- Planet gear in the single reduction stage of an 18 V impact driver; three per tool, 600,000 a year.
- It meshes with a 12-tooth pinion (module 0.6, 20 degrees, profile shift +0.3) and a fixed 60-tooth ring (shift -0.3), both on the tool's axis.
- It turns on a hardened 3 mm pin, 10.8 mm from that axis, in a carrier slot 6.2 mm wide.
- Speed on the pin: 7,000 rpm running free.
- Load: 74 N at each mesh when the motor stalls, so 148 N on the pin. The load comes in jerks, up to about 50 times a second.
- Packed in grease, in a closed case.

Pinion and ring leave (60 - 12)/2 = 24 teeth. The pinion's +0.3 shift needs -0.3 here, which keeps the centre distance at 0.6 × 36/2 = 10.8 mm.

The gear is 6 mm wide, 0.2 less than its slot. At stall the tooth root sees about 74/(6 × 0.6 × 0.3) = 69 MPa, so jerks and wear matter more than strength. I use case-hardening steel 16MnCr5, hobbed, carburised and then ground in the bore.

At 7,000 rpm, steel shouldn't run on a steel pin with only grease between them. The bore is therefore 6 mm, to take a standard oil-filled bush for the 3 mm pin. Its pressure at stall is 148/(3 × 6) = 8 MPa. That still leaves 3.3 mm of rim under the teeth. The tooth tips carry a 0.6 mm chamfer at one end.

CAD program (CadQuery, mm):

```python
"""Planet."""

import math
import cadquery as cq

MODULE = 0.6
PRESSURE = 20
PLANET = 24
SHIFT = 0.3
BACKLASH = 0.04
TOOTH_LEAD = 0.6
PLANET_WIDTH = 6
PLANET_BORE = 6


def polar(r, angle):
    return (r * math.cos(math.radians(angle)), r * math.sin(math.radians(angle)))


def turned(profile):
    """A solid of revolution about z."""
    return cq.Workplane("XZ").polyline(profile).close().revolve(360, (0, 0, 0), (0, 1, 0))


def teeth(count, shift, backlash=BACKLASH, tip=1, root=1.25):
    """The outline of an involute gear, with a tooth on x."""
    angle, pitch = math.radians(PRESSURE), MODULE * count / 2
    base, outer, inner = pitch * math.cos(angle), pitch + MODULE * (tip + shift), pitch - MODULE * (root - shift)

    def flank(r, way, turn):
        roll = math.acos(min(base / r, 1))
        half = (math.pi / 2 + 2 * shift * math.tan(angle) - backlash / MODULE) / count + math.tan(angle) - angle - math.tan(roll) + roll
        return polar(r, way * math.degrees(half) + turn)

    foot = max(base, inner)
    middle = (foot + outer) / 2
    wire = cq.Workplane("XY").moveTo(*flank(inner, -1, 0))
    for k in range(count):
        turn = 360 / count * k
        if k > 0:
            wire = wire.lineTo(*flank(inner, -1, turn))
        if foot > inner:
            wire = wire.lineTo(*flank(foot, -1, turn))
        wire = (
            wire.threePointArc(flank(middle, -1, turn), flank(outer, -1, turn))
            .lineTo(*flank(outer, 1, turn))
            .threePointArc(flank(middle, 1, turn), flank(foot, 1, turn))
        )
        if foot > inner:
            wire = wire.lineTo(*flank(inner, 1, turn))
    return wire.close()


count = PLANET
shift = -SHIFT
width = PLANET_WIDTH
bore = PLANET_BORE

gear = teeth(count, shift).moveTo(0, 0).circle(bore / 2).extrude(width)
tip = MODULE * (count / 2 + 1 + shift)
gear = gear.cut(turned([(tip - TOOTH_LEAD - 1, width + 1), (tip + 1, width + 1), (tip + 1, width - TOOTH_LEAD - 1)]))

result = gear
```
